The lid of a jewellery box should feel soft under the hand, and its thin leather must not show what lies beneath. The lid board is 319 x 199.5 mm with edges rounded 1.5 mm; its outer face carries a glued ribbon end 0.3 mm thick, a ribbon slot 24 mm long, and at the front edge a pocket 66.4 mm wide and about 25 mm deep into the lid, filled flush by a metal tang. Leather 0.5 mm thick is stretched over the whole and folded round the edges, and 10,000 lids a year are made for ordinary bedrooms.

Leather only 0.5 mm thick would print through the ribbon's end and the edges of the slot and pocket. A layer of foam between board and leather bridges them and gives the soft touch. One millimetre is over three times the ribbon's thickness, and it adds little to the lid's height.

The pad is a plain rectangle, 316 x 196.5 mm. That is exactly the flat part of the board's face, inside the 1.5 mm roundings. If the foam ran on over the edge, it would bunch in the fold and the leather would pull unevenly there.

It needs no cut-outs, since the things it covers are flush or nearly so. One stroke of a steel-rule die cuts it from sheet, and it can be glued on either way round.

The part in FreeCAD (millimetres):

```python
"""Lid pad."""

import FreeCAD as App
import Part
from FreeCAD import Vector

SKIN = 0.5
WALL = 6
EASE = 1.5
WIDTH = 320
DEPTH = 193
OUTER = WIDTH / 2 - SKIN
FLAP_T = WALL + 2 * SKIN
PAD = 1
LID_L = DEPTH + SKIN + FLAP_T
LID_PAD = (2 * OUTER - 2 * EASE, LID_L - 2 * SKIN - 2 * EASE)
size = LID_PAD
thick = PAD

result = Part.makeBox(*size, thick, Vector(-size[0] / 2, -size[1] / 2, 0))
Part.show(result)
```
